- Iron core of a four-pole, two-phase fan motor whose rotor turns outside it. 20,000 a year.
- Inside: a fixed aluminium tube, 32.03 mm in diameter for 45 mm from its shoulder, then relieved to 31.8 mm. The core must stay tight on it from -30 °C to running heat.
- Outside: the rotor's bore, 70.6 mm, facing the core over 56 mm from the same shoulder. Running gap 0.3 mm.
- Flux per pole about 0.92 mWb at 50 Hz; keep the iron near 1.5 T or below.
- Each phase has two coil sides per pole. Each side is 24 mm² of bare copper, at a slot fill under one half, inside 0.8 mm of insulation and a 0.3 mm wedge.
- Wire of 0.335 mm is laid in from outside.
- Torque up to 0.9 N·m.

Four poles, two phases and two coil sides each make 16 slots. The core is stamped from 0.5 mm electrical steel and interlocked to 56 mm, the length the rotor faces.

The flux sets the iron. Half a pole's flux passes the 6 mm yoke: 0.46 mWb / (6 × 56 mm²) = 1.4 T. The parallel teeth are 4.2 mm wide and reach about 1.5 T at the peak. What remains is slot, from 22 to 33.5 mm radius. Inside insulation and wedge it leaves 48.6 mm², so 24 mm² of copper fills 49%. The mouths are 2 mm wide, room for several wires at once, under tooth tips 1.2 to 1.5 mm thick.

The bore is honed to 32.00 mm, a 0.03 mm press fit. At -30 °C the aluminium tube shrinks about 0.016 mm more than the steel, so the fit still holds. The outside is ground to 70 mm from that bore, because any runout comes straight off the 0.3 mm gap.

The part in CadQuery (millimetres):

```python
"""Stator stack, about its middle: the tube's shoulder is at Z = -28."""

from math import cos, radians, tan
import cadquery as cq

STACK_L = 56
STATOR_D = 70
SLOTS = 16
SLOT_ROOT = 22
SLOT_TOP = 33.5
TOOTH = 4.2
MOUTH = 2
TUBE_D = 32


def slot_section():
    """One slot between parallel teeth, on +X."""
    half = radians(180 / SLOTS)
    side = [(STATOR_D / 2 + 1, MOUTH / 2), (SLOT_TOP, MOUTH / 2)]
    side += [(x, x * tan(half) - TOOTH / 2 / cos(half)) for x in (SLOT_TOP, SLOT_ROOT)]
    return cq.Workplane("XY").polyline(side + [(x, -y) for x, y in side[::-1]]).close()


stack = (
    cq.Workplane("XY")
    .circle(STATOR_D / 2)
    .circle(TUBE_D / 2)
    .extrude(STACK_L / 2, both=True)
)

slot = slot_section().extrude(STACK_L / 2 + 1, both=True)
for i in range(SLOTS):
    stack = stack.cut(slot.rotate((0, 0, 0), (0, 0, 1), (i + 0.5) * 360 / SLOTS))

result = stack
```
